Something has to hold down the front of the pod's hatch; two latches near its rear do the rest. Take the hatch's front edge on the centreline as datum.

The hatch is a 1.4 mm ABS shell whose surface rises aft at about 33° here. Your part is fixed to its inner face. Ahead of the edge, after a gap of about 0.5 mm, comes the nose cone, which has the same outer surface and a wall 3 mm thick. The hatch is offered up tilted by about 15°, front edge first, then swung shut by hand.

Air suction at 30 m/s lifts the front end with about 10 N. It works outdoors and is opened at every battery change. We need 100 a year.

The hook must follow a doubly curved skin at two depths, so I sinter it in PA12 and take both faces from the pod's own surface.

It is two overlapping layers, 24 mm wide. The upper one is 24 mm long in plan (31 mm along the slope) and 2.45 mm thick, and is bonded under the hatch with a 0.15 mm glue line. The lower one is 1.75 mm thick and reaches about 7 mm in plan under the nose cone's rim. It lies 3.25 mm below the outer surface, so it clears the 3 mm wall by 0.25 mm: enough to slide in, too little to rattle much.

The cone's wall presses square to the sloping hook, so holding down 10 N takes 10 / cos 33° = 12 N. With that at the very tip, the lever to the upper layer is 9 / cos 33° = 10.7 mm. That gives 128 N mm on a modulus of 24 x 1.75² / 6 = 12 mm³, or about 10 MPa, which is low for this nylon. No spring or moving piece is needed, because the tilt of the hatch does the hooking.

The part in FreeCAD (millimetres):

```python
"""Hatch tongue. Hooks under the nose cone's rim.

x runs aft and z up; the hatch's front edge on the centreline is at x = -14.6, z = 19.3.
"""

import math
import FreeCAD as App
import Part
from FreeCAD import Vector

BOND = 0.15  # glue line
SEAM = 0.08  # each shell stands this far from its parting plane
POD_ROWS = [  # x, half width, bottom, top, widest line, fullness above, fullness below
    (-62, 6, -33, -21, -27, 2, 2), (-45, 31, -55, 0, -22, 2.1, 2.1), (-15, 52, -73, 19, 0, 2.2, 2.4), (17, 65, -85, 45, 0, 2.3, 2.6),
    (62, 78, -92, 69, 0, 2.4, 2.8), (107, 87, -96, 80, 0, 2.4, 3), (173, 93, -98, 85, 0, 2.4, 3), (240, 95, -100, 81, 0, 2.4, 3),
    (305, 95, -102, 72, 0, 2.5, 3), (385, 95, -104, 64, 0, 2.6, 3), (457, 95, -106, 64, 0, 2.6, 3), (541, 93, -108, 62, 0, 2.6, 3),
    (633, 86, -109, 52, 0, 2.6, 2.9), (690, 75, -109, 38, 0, 2.5, 2.7), (715, 68, -107, 34, -4, 2.4, 2.6), (740, 60, -101, 30, -14, 2.3, 2.4),
    (766, 48, -91, 17, -26, 2.2, 2.2), (792, 31, -72, -2, -34, 2, 2)]
POD_WALL = 1.4
POD_LIP = 3
POD_DRAFT = {1: 1.5, -1: 2.5}
POD_FIT = POD_WALL + BOND
NOSE_JOINT = -15


def block(x0, x1, y0, y1, z0, z1):
    return Part.makeBox(x1 - x0, y1 - y0, z1 - z0, Vector(x0, y0, z0))


def count_up_to(values, limit):
    """How many of the values are no greater than the limit."""
    return sum(1 for v in values if v <= limit)


def spline(points, start, end):
    """A smooth cubic through points one parameter unit apart, with the end tangents at their given lengths."""
    n = len(points)
    steps = [b - a for a, b in zip(points, points[1:])]
    bends = [steps[0] - start, *(b - a for a, b in zip(steps, steps[1:])), end - steps[-1]]
    weights = [2.0] + [4.0] * (n - 2) + [2.0]
    for k in range(1, n):
        bends[k] = bends[k] - bends[k - 1] / weights[k - 1]
        weights[k] -= 1 / weights[k - 1]
    bends[-1] = bends[-1] / weights[-1]
    for k in range(n - 2, -1, -1):
        bends[k] = (bends[k] - bends[k + 1]) / weights[k]
    poles = [points[0], points[0] + start / 3.0, *(p - b for p, b in zip(points[1:-1], bends[1:-1])), points[-1] - end / 3.0, points[-1]]
    curve = Part.BSplineCurve()
    curve.buildFromPolesMultsKnots(poles, [4] + [1] * (n - 2) + [4], [float(k) for k in range(n)], False, 3)
    return curve


def pod_row(x):
    """The pod's sizes at a station, on a curve through the rows that never overshoots them."""
    root = lambda v: math.sqrt(v - POD_ROWS[0][0] + 1)
    knots = [root(r[0]) for r in POD_ROWS]
    k = min(max(count_up_to(knots, root(x)) - 1, 0), len(knots) - 2)
    h = knots[k + 1] - knots[k]
    t, sizes = (root(x) - knots[k]) / h, []
    for column in list(zip(*POD_ROWS))[1:]:
        rates = [(b - a) / (v - u) for a, b, u, v in zip(column, column[1:], knots, knots[1:])]
        slopes = [rates[0], *(2 * p * q / (p + q) if p * q > 0 else 0 for p, q in zip(rates, rates[1:])), rates[-1]]
        sizes.append((1 + 2 * t) * (1 - t) ** 2 * column[k] + t * (1 - t) ** 2 * h * slopes[k] + t * t * (3 - 2 * t) * column[k + 1] + t * t * (t - 1) * h * slopes[k + 1])
    return sizes


def pod_arch(x, side, inset=0.0, gap=0.0):
    """The upper (side 1) or lower (-1) half of the pod's outline, inset from its outer face and gap off its widest line."""
    half, z0, z1, mid, above, below = pod_row(x)
    lean = [math.hypot(1, b - a) for a, b in zip(pod_row(x - 0.5), pod_row(x + 0.5))]
    half, mid = half - inset * lean[0], mid + side * gap
    high, power = (z1 - inset * lean[2] - mid, above) if side > 0 else (z0 + inset * lean[1] - mid, below)
    draft = math.tan(math.radians(POD_DRAFT[side]))
    fine = []
    for k in range(401):
        c, rise = math.cos(k * math.pi / 400), math.sin(k * math.pi / 400) ** (2 / power) if 0 < k < 400 else 0
        fine.append(complex((half - draft * abs(high) * rise) * math.copysign(abs(c) ** (2 / power), c), mid + high * rise))
    run = [0]
    for a, b in zip(fine, fine[1:]):
        run.append(run[-1] + abs(b - a))
    spots = [(min(count_up_to(run, s), 400) - 1, s) for s in (run[-1] * k / 12 for k in range(13))]
    points = [fine[i] + (fine[i + 1] - fine[i]) * (s - run[i]) / (run[i + 1] - run[i]) for i, s in spots]
    ways = [Vector(0, -draft, way * side) * (run[-1] / 12) for way in (1, -1)]
    return spline([Vector(x, p.real, p.imag) for p in points], *ways)


def pod_stations(x0, x1):
    """Closer together toward the nose."""
    tip = POD_ROWS[0][0] - 1
    a, b, count = math.sqrt(x0 - tip), math.sqrt(x1 - tip), max(round((x1 - x0) / 13), 8)
    return [tip + (a + (b - a) * k / count) ** 2 for k in range(count + 1)]


def pod_layer(x0, x1, side, outer=0.0, inner=POD_WALL):
    """A half shell, or a layer inside it."""
    def section(x):
        a, b = (pod_arch(x, side, inset, SEAM) for inset in (outer, inner))
        edges = [a, Part.LineSegment(a.EndPoint, b.EndPoint), b, Part.LineSegment(b.StartPoint, a.StartPoint)]
        return Part.Wire([e.toShape() for e in edges])
    return Part.makeLoft([section(x) for x in pod_stations(x0, x1)], True, False, False, 8)


tongue = pod_layer(NOSE_JOINT + 2, NOSE_JOINT + 26, 1, POD_FIT, POD_LIP + 1)
tongue = tongue.fuse(pod_layer(NOSE_JOINT - 7, NOSE_JOINT + 14, 1, POD_LIP + 0.25, POD_LIP + 2))
tongue = tongue.common(block(-40, 40, -12, 12, -10, 60)).removeSplitter()

result = tongue
Part.show(result)
```
